Joins an air cylinder's piston to the customer's tool. Datum: the front end of the piston's hub.

- Piston: bore 9 H7, 10.5 mm long, with an O-ring of 1.5 mm cord 3 to 5 mm behind the datum. An M8 washer and nut, 8.4 mm together, clamp it at 4.5 N·m. Nothing may stand out more than 20 mm behind the datum.
- Bush: 12 H9, from 83 to 98 mm ahead with the rod home. The wiper's lip reaches 107.5 mm.
- Tool: 1 kg, thread M10 x 1.25, on a rod end 22 mm long with its relief, as in ISO 15552. The tip may lie up to 150 mm ahead.
- The rod slides 50.5 mm forward at up to 500 mm/s and pushes with up to 962 N.
- Fitters must be able to hold it against turning.
- Dust, condensation, -10 to 80 °C.
- 300 a year.

Condensation and a rubbing lip call for a rust-free, smooth surface, so this is 303 stainless bar, turned, then ground to 12 f7 and Ra 0.2.

The piston pushes on a shoulder where the rod steps down to a 9 mm neck, so thrust never passes through the M8 thread. Thrust and the nut's clamping force, about 2,800 N, put about 100 MPa on the shoulder's 37 mm² of contact. At the tool end, the 8 mm relief behind the thread sees 19 MPa. The clamping force puts 90 MPa into the 6.3 mm relief behind the neck.

The neck is turned true to the ground surface, which keeps the piston in line with the bush. Short tapers lead the wiper and the O-ring on. Spanner flats, 10 mm across and 5 mm long, follow the M10 thread; a thicker spanner can overhang the relief in front. The wiper's free lip measures 11.57 mm. Flats cut into the 12 mm surface would end in square edges that stand 0.2 mm a side proud of it, and could nick it as the rod is pushed through. So the rod is only 11.27 mm thick along the flats, which clears the lip by 0.15 mm a side, and the wiper's taper follows behind them as an unbroken ring. It ends 1.5 mm ahead of the lip at home. The tip is 137 mm ahead of the shoulder; the tail ends 19.8 mm behind it.

The part in CadQuery (millimetres):

```python
"""Piston rod. z runs rearward from its tip; the brief's datum, where the hub meets the shoulder, is at z = 137."""

import cadquery as cq

STROKE = 50
TRAVEL = STROKE + 0.5  # the stroke is held to +1/0, and the stops stand in the middle of that band
BLOCK_L = 40
BOSS_L = 18
SPIGOT_L = 3
FRONT_BUMPER_T = 3.5
RECESS_DEPTH = 2
PISTON_L = 12
NECK_D = 9
PISTON_WEB = 2.5
HUB_L = 8
ROD_D, ROD_PLAY = 12, 0.03  # ground to f7
END_D = 10
END_L = 22
END_RELIEF_D = 8
FLATS_AF, FLATS_L, ROD_OUT = 10, 5, 10
STUD_D = 8
STUD_RELIEF_D = 6.3
RELIEF_W, THREAD_CHAMFER = 2, 0.9
NECK_L, NECK_PLAY = HUB_L + PISTON_WEB - RELIEF_W, 0.02
TAIL_L = HUB_L + PISTON_L - 0.2
SEAL_LEAD_L, SEAL_LEAD = 1, 0.35  # tapers that let the wiper and the O-ring on
FRONT_STOP_X = BLOCK_L + SPIGOT_L - RECESS_DEPTH + FRONT_BUMPER_T
PISTON_X = FRONT_STOP_X + TRAVEL
TIP_X = -(BOSS_L + ROD_OUT + END_L)
SHOULDER_Z = PISTON_X - HUB_L - TIP_X
ROD_L = SHOULDER_Z + TAIL_L


rod_d, neck_d, neck_end = ROD_D - ROD_PLAY, NECK_D - NECK_PLAY, SHOULDER_Z + NECK_L
outline = [
    (0, 0), (END_D, 0), (END_D, END_L - RELIEF_W), (END_RELIEF_D, END_L - RELIEF_W), (END_RELIEF_D, END_L),
    (rod_d - 2 * SEAL_LEAD, END_L), (rod_d - 2 * SEAL_LEAD, END_L + FLATS_L), (rod_d, END_L + FLATS_L + SEAL_LEAD_L), (rod_d, SHOULDER_Z),
    (neck_d, SHOULDER_Z), (neck_d, neck_end - SEAL_LEAD_L), (neck_d - 2 * SEAL_LEAD, neck_end),
    (STUD_RELIEF_D, neck_end), (STUD_RELIEF_D, neck_end + RELIEF_W), (STUD_D, neck_end + RELIEF_W), (STUD_D, ROD_L), (0, ROD_L),
]
rod = (
    cq.Workplane("XZ")
    .polyline([(d / 2, z) for d, z in outline])
    .close()
    .revolve(360, (0, 0, 0), (0, 1, 0))
    .faces("<Z or >Z")
    .edges()
    .chamfer(THREAD_CHAMFER)
)

# Spanner flats, where the rod is slimmer than the wiper's free lip; the wiper's taper starts behind them
flats = (
    cq.Workplane("XY")
    .workplane(offset=END_L)
    .rarray(1, FLATS_AF + ROD_D, 1, 2)
    .rect(2 * ROD_D, ROD_D)
    .extrude(FLATS_L)
)

result = rod.cut(flats)
```
